- Domed top of a robot's mist head; holds six nozzles and closes the space that feeds them.
- Datum: head axis; z = 0 at the top of the ring that it is bonded to, 230 mm outside.
- A formed ABS pan, 222.8 mm across, is welded inside its mouth.
- Nozzles: evenly spaced on a 74 mm radius at z = 33, leaning 18° outward; stems 17.8 mm across and 8 mm long, cemented.
- No more than 50 mm high.
- Rising under a shelf, it is pressed down with 120 N.
- 2 mbar inside; peroxide mist; wiped daily.
- 120 a year.

Each nozzle needs a seat square to its own axis. I therefore draw the dome so that it slopes about 18° where the nozzles stand. Their holes, 18 mm across, are drilled straight into the surface, and the nozzle rims bed to within about 0.3 mm without pads.

ABS, 3 mm thick, is formed in a hollow tool, so the visible outside is the accurate face. The side rises from the 230 mm rim and curves in to 200 mm over the first 22 mm. The dome then leads to a flat crown 84 mm across. Total height is 42 mm.

The mouth is 224 mm inside, which leaves 0.6 mm of room all round the pan's lower edge; the wall curves in, so 0.2 mm is left at its upper edge, 2 mm higher. Thin solvent doesn't bridge that, so the pan is welded with bodied ABS cement, in an unbroken bead. A push from above passes through the curved side into the ring below.

The part in CadQuery (millimetres):

```python
"""Head cap, drawn at its height in the robot: the brief's z = 0 is z = 1458 here."""

import cadquery as cq

SEAM = 0.1  # room for the scatter of a trimmed edge
HEAD_R = 115
CAP_Z = 1458
HEAD_TOP = 1500
CAP_RIM, CAP_DOME = [(HEAD_R, CAP_Z), (110, 1471), (100, 1480)], [(100, 1480), (74, 1491), (44, 1498)]
NOZZLE_R = 74
NOZZLE_Z = 1491
NOZZLE_TILT = 18
NOZZLE_D = 18

HEAD_WALL = 3


def cap_body(inset=0):
    rim = [(r - inset * f, z - inset * g) for (r, z), f, g in zip(CAP_RIM, (1, 0.85, 0.55), (0, 0.55, 0.87))]
    dome = [rim[-1], *[(r - inset * f, z - inset * g) for (r, z), f, g in zip(CAP_DOME[1:], (0.3, 0.45), (0.95, 0.97))]]
    return (
        cq.Workplane("XZ")
        .moveTo(*rim[0])
        .threePointArc(rim[1], rim[2])
        .threePointArc(dome[1], dome[2])
        .lineTo(dome[-1][0] - 2, HEAD_TOP - inset)
        .lineTo(0, HEAD_TOP - inset)
        .lineTo(0, CAP_Z)
        .close()
        .revolve(360, (0, 0), (0, 1))
    )


seam = cq.Workplane("XY").workplane(offset=CAP_Z + SEAM).circle(HEAD_R + 1).extrude(-1)
nozzle = (
    cq.Workplane("XY")
    .workplane(offset=3)
    .circle(NOZZLE_D / 2)
    .extrude(-9)
    .rotate((0, 0, 0), (0, 1, 0), NOZZLE_TILT)
    .translate((NOZZLE_R, 0, NOZZLE_Z))
)

result = cap_body().cut(cap_body(HEAD_WALL)).cut(seam)
for k in range(6):
    result = result.cut(nozzle.rotate((0, 0, 0), (0, 0, 1), 30 + 60 * k))
```
